- Key-turned lock that keeps a drive tray's handle shut; 20,000 a year.
- Datum: turning axis, with y = 0 on the front face of the plastic wall that carries it, y forwards.
- Wall: 1.2 mm thick, with a 2.7 mm hole; free space behind it.
- Handle when shut: a bar starts 2.9 mm from the axis, its front face at y 1.7. The lock must stand in front of it, or turn 90° clear of it. Seen from the front with this bar at 9 o'clock, a rib of the handle passes at 6 o'clock, 2.7 mm from the axis and back to y 0.6, so the lock must turn clear towards 12 o'clock.
- The handle's plate covers the lock from y 4.2, with a 6 mm hole on the axis for the key.
- Stops on the wall, up to y 1.6: two faces, each 1 mm off the axis and square to the other, which can be met between 2.7 and 3.7 mm from the axis. In the same view, one faces 12 o'clock and is met at 3 o'clock; the other faces 3 o'clock and is met at 12 o'clock.
- Key: triangular, 3.3 mm a side, corners rounded 0.4 mm.
- It must stay where it is set under a computer's vibration, and must not pull out with the key.

The key's corners load a small socket, so the cam is die-cast in zinc and nickel plated. The triangular socket is 2.2 mm deep and tapers by 2° a side, so that its core draws out.

The head is 5 mm across and ends at y 3.9, just behind the handle's plate. A bolt 2 mm wide and 1.1 mm thick reaches 3.7 mm from the axis at y 1.9, 0.2 mm in front of the bar, and overlaps it by 0.8 mm. A lug of the same reach, turned by 90° and set below the bolt, meets the two stops.

A 2.5 mm stem passes through the wall, with a groove behind it for a 1.9 mm E-clip. The head's shoulder stands 0.8 mm off the wall. An O-ring of 1 mm cord fits there, squeezed by 20 %, and its friction holds the setting.

CAD program (FreeCAD, mm):

```python
"""Lock cam. About its axis, y = 0 at the front face of the wall that carries it. A triangular key turns it; the O-ring under its shoulder keeps it where it is set."""

import math

import FreeCAD as App
import Part
from FreeCAD import Vector

DRAFT, WALL, PLAY = 0.5, 1.2, 0.1
BEZEL_L = 7.8
PIVOT_Y = 5.3
DECK_Y = 3.9
SHOULDER_V = 0.3
LOCK_D = 5
STEM_D = 2.5
BOLT_R = 3.7
BOLT_W = 2
BOLT_T = 1.1
BOLT_Y = PIVOT_Y + SHOULDER_V + 2 * PLAY
RING_GAP = 0.8
GROOVE_D = 1.9
GROOVE_W = 0.55
E_CLIP_T = 0.5
STUB = 0.8
KEY_R, KEY_DEPTH = 2.1, 2.2


def rounded_triangle(y, centre_r, radius):
    """The outline of the key at y: arcs of the given radius, centred centre_r from the axis, and the lines between them."""
    def polar(r, angle):
        a = math.radians(angle)
        return Vector(r * math.cos(a), 0, r * math.sin(a))

    arcs = []
    for angle in (0, 120, 240):
        centre = polar(centre_r, angle) + Vector(0, y, 0)
        arcs.append([centre + polar(radius, angle + turn) for turn in (-60, 0, 60)])
    edges = []
    for i, points in enumerate(arcs):
        edges.append(Part.Arc(*points).toShape())
        edges.append(Part.LineSegment(points[2], arcs[(i + 1) % 3][0]).toShape())
    return Part.Wire(edges)


length, bolt, groove = BEZEL_L - DECK_Y, BOLT_Y - DECK_Y, GROOVE_W - E_CLIP_T - WALL
end, lead = groove - GROOVE_W - STUB, 0.25
profile = [(0, end), (STEM_D / 2 - lead, end), (STEM_D / 2, end + lead), (STEM_D / 2, groove - GROOVE_W), (GROOVE_D / 2, groove - GROOVE_W),
           (GROOVE_D / 2, groove), (STEM_D / 2, groove), (STEM_D / 2, RING_GAP), (LOCK_D / 2, RING_GAP), (LOCK_D / 2, length - lead), (LOCK_D / 2 - lead, length), (0, length)]
outline = Part.makePolygon([Vector(x, y, 0) for x, y in profile + profile[:1]])
cam = Part.Face(outline).revolve(Vector(0, 0, 0), Vector(0, 1, 0), 360)

corner = math.sqrt(BOLT_R**2 - (BOLT_W / 2) ** 2)
for start, stop, angle in ((bolt, bolt + BOLT_T, 0), (RING_GAP, bolt, 90)):  # the bolt, and the lug that meets the stops
    a = Vector(0, start, -BOLT_W / 2)
    b = Vector(corner, start, -BOLT_W / 2)
    c = Vector(corner, start, BOLT_W / 2)
    d = Vector(0, start, BOLT_W / 2)
    wire = Part.Wire([
        Part.LineSegment(a, b).toShape(),
        Part.Arc(b, Vector(BOLT_R, start, 0), c).toShape(),
        Part.LineSegment(c, d).toShape(),
        Part.LineSegment(d, a).toShape(),
    ])
    arm = Part.Face(wire).extrude(Vector(0, stop - start, 0))
    if angle:
        arm = arm.rotated(Vector(0, 0, 0), Vector(0, 1, 0), -angle)
    cam = cam.fuse(arm).removeSplitter()

fillet = 0.4
centre_r = KEY_R - 2 * fillet
inset = KEY_DEPTH * math.tan(math.radians(4 * DRAFT))
key = Part.makeLoft(
    [rounded_triangle(length, centre_r, fillet), rounded_triangle(length - KEY_DEPTH, centre_r, fillet - inset)],
    True,
    True,
)

result = cam.cut(key)
Part.show(result)
```
